At a screw slide's drive end, a bearing housing lies in a round saddle on the rail. This part goes between them, covers the inner bearing and gives the carriage something to stop against.

Along the screw's axis from the rail's end:
- Housing body 29.94 mm across from 2.5 to 33, with a 31.75 mm head in front of 2.5
- Saddle 33.3 mm across, open above, to 27.6; then a cross groove, clear of the part, to the guide at 35.6
- Carriage, driven with 445 N, must stop at 35.5; its face starts 9.3 mm above the axis
- The bearing's inner ring, 15.1 mm across, turns at 33; a 12 mm screw neck passes on through
- From below, two M5 screws at 7 and 20 and a 4 mm dowel at 13.5 pass through into the housing

Dry indoor use, in full view. Yearly need: 2,000.

Housing and saddle fix both diameters, 30 mm inside and 33.3 outside, which leaves a 1.65 mm wall. It is clamped between the two, so the wall passes on the screws' squeeze, and lengthwise the carriage's push to the housing's head. Turning from 6061-T6 bar makes bore and outside concentric, which keeps the bearings on the rail's axis.

The sleeve is 33 mm long and closed at the carriage end by a 2 mm wall. That wall starts at 33.5, so it stands 0.5 mm off the housing and bearing. Its 17 mm hole passes the neck with 2.5 mm to spare all round. With a 2 mm outer radius, the flat face reaches 14.65 mm from the axis, so a strip up to 5 mm high meets the carriage above the opening.

The cross holes are on one side only: 5.5 mm for the screws and 4.1 mm for the dowel, which clocks the sleeve. The outside has a matt coat.

The part in CadQuery (millimetres):

```python
"""Support sleeve. Along z, with z = 0 at the rail's input end and +y down; its closed end stops the carriage."""

import cadquery as cq

EDGE = 0.4  # lead-in chamfers
SLEEVE_D, SLEEVE_FROM, SLEEVE_L, SLEEVE_R = 33.3, 2.5, 33, 2
SLEEVE_BORE = 30
SLEEVE_WALL = 2
SLEEVE_HOLE = 17
FIX_YS = (7, 20)
FIX_CLEAR_D = 5.5
DOWEL_Y = sum(FIX_YS) / 2
DOWEL_CLEAR_D = 4.1

sleeve = (
    cq.Workplane("XY", origin=(0, 0, SLEEVE_FROM))
    .circle(SLEEVE_D / 2)
    .extrude(SLEEVE_L)
    .faces(">Z")
    .edges()
    .fillet(SLEEVE_R)
    .faces("<Z")
    .workplane()
    .cboreHole(SLEEVE_HOLE, SLEEVE_BORE, SLEEVE_L - SLEEVE_WALL)
    .faces("<Z")
    .edges()
    .chamfer(EDGE)
)

fix_holes = (
    cq.Workplane("XZ")
    .pushPoints([(0, y) for y in FIX_YS])
    .circle(FIX_CLEAR_D / 2)
    .extrude(-SLEEVE_D)
)
dowel_hole = (
    cq.Workplane("XZ")
    .center(0, DOWEL_Y)
    .circle(DOWEL_CLEAR_D / 2)
    .extrude(-SLEEVE_D)
)

result = sleeve.cut(fix_holes).cut(dowel_hole)
```
